- Joins two sliding arms, which carry a patient's hips, to the post of a lift.
- Datum: the arms' level axis, where it crosses the post's middle plane.
- Post: 36 mm steel bar with a flat 22.6 mm wide, from 32 mm below the axis to 68 mm above; it may be drilled and tapped 20 mm deep.
- Arms: steel, 35 mm high and 11 mm thick, one from each side, each sliding 70 mm between end stops. They run on bought strips 12 mm wide and 1 mm thick, above, below, behind and ahead.
- Each arm has an M8 clamping stud facing the post's side, 48 mm from the middle at the narrowest setting.
- A flat plate, 300 × 64 mm, closes the front.
- Loads at the post: 118 N m of roll with one hip loaded, 193 N m of pitch with a full patient.
- Play in the slide must not be felt. 20 a year.

Play decides the process: the way for the arms must be straight over 300 mm and true to the face on the post, so I mill the sleeve from solid S355. The way is 37.3 mm high and 13.3 mm deep, which is arm plus two strips plus 0.3 mm to run. A 5 mm wall stays behind it.

Roll would make screws slip, so two pressed 8 mm dowels take it. They sit 39 mm apart, 27 mm above the axis and 12 mm below: 118 / 0.039 = 3 kN each.

Pitch pulls the top off the post. A crest rises to 68 mm in the middle so that two M8 screws can sit 41 and 57 mm up. Even the lower one alone acts 73 mm above the bottom edge and needs only 2.6 kN. An M6 holds the bottom.

Two slots of 78.1 × 8.6 mm let the clamping studs travel, and their ends stop the arms. Eight M6 threads hold the front plate. Zinc-plated.

The model, in CadQuery:

```python
"""Yoke sleeve."""

import cadquery as cq

SIDES = (-1, 1)  # left, right
CLEAR = {3: 3.4, 4: 4.5, 5: 5.5, 6: 6.6, 8: 9, 10: 11, 12: 13}
PRESS = 0.02
POST_D = 36
ARM_H = 36
ARM_T = 12
WIDTH_RANGE = 70
SLEEVE_HALF = 150
SLEEVE_H = 64
SLEEVE_CREST = 68
CREST_HALF = 65
SLEEVE_WALL = 5
SLEEVE_PLAY = 0.3
SKIM = 0.5
SLIDE_H = ARM_H - 2 * SKIM
SLIDE_T = ARM_T - 2 * SKIM
STRIP_T = 1
SLEEVE_T, WAY_H = SLEEVE_WALL + SLIDE_T + 2 * STRIP_T + SLEEVE_PLAY, SLIDE_H + 2 * STRIP_T + SLEEVE_PLAY
SLEEVE_SCREW_Z = 25.5
SLEEVE_SCREWS = [(y, z) for y in (-138, -65, 65, 138) for z in (-SLEEVE_SCREW_Z, SLEEVE_SCREW_Z)]
POST_SCREWS, KNOB_Y = [(57, 8), (41, 8), (-SLEEVE_SCREW_Z, 6)], 48  # height over the arm, thread
POST_DOWELS = [(27, 10), (-12, SLEEVE_WALL - 0.5)]
POST_DOWEL = 8

SLEEVE_EDGE = [(SLEEVE_HALF, -SLEEVE_H / 2, 4), (SLEEVE_HALF, SLEEVE_H / 2, 4), (CREST_HALF, SLEEVE_H / 2, 30), (POST_D / 2, SLEEVE_CREST, 12)]


def make_yoke_sleeve():
    """Origin in its rear face; y is up. The slots' ends stop the arms.

    Two dowels take the roll of 45 kg on one hip, 118 N m, with 3 kN each; either upper screw alone takes the pitch of 193 N m, with 2.6 kN.
    """
    right = [(x, y) for x, y, _ in SLEEVE_EDGE]
    left = [(-x, y) for x, y in right[::-1]]
    sleeve = cq.Workplane("XY").polyline(right + left).close().extrude(SLEEVE_T)
    for x, y, r in SLEEVE_EDGE:
        sleeve = (
            sleeve.edges("|Z")
            .filter(lambda e: abs(abs(e.Center().x) - x) < 0.01 and abs(e.Center().y - y) < 0.01)
            .fillet(r)
        )

    way = (
        cq.Workplane("XY", origin=(0, 0, SLEEVE_WALL))
        .box(2 * SLEEVE_HALF, WAY_H, SLEEVE_T, centered=(True, True, False))
    )
    sleeve = (
        sleeve.cut(way)
        .pushPoints([(s * (KNOB_Y + WIDTH_RANGE / 2), 0) for s in SIDES])
        .slot2D(WIDTH_RANGE + 8.1, 8.6)
        .cutBlind(SLEEVE_T)
        .pushPoints(SLEEVE_SCREWS)
        .circle(6 / 2)
        .cutBlind(SLEEVE_T)
    )
    for z, m in POST_SCREWS:
        sleeve = sleeve.pushPoints([(0, z)]).circle(CLEAR[m] / 2).cutBlind(SLEEVE_T)
    return (
        sleeve.pushPoints([(0, z) for z, _ in POST_DOWELS])
        .circle((POST_DOWEL - PRESS) / 2)
        .cutBlind(SLEEVE_T)
    )


result = make_yoke_sleeve()
```
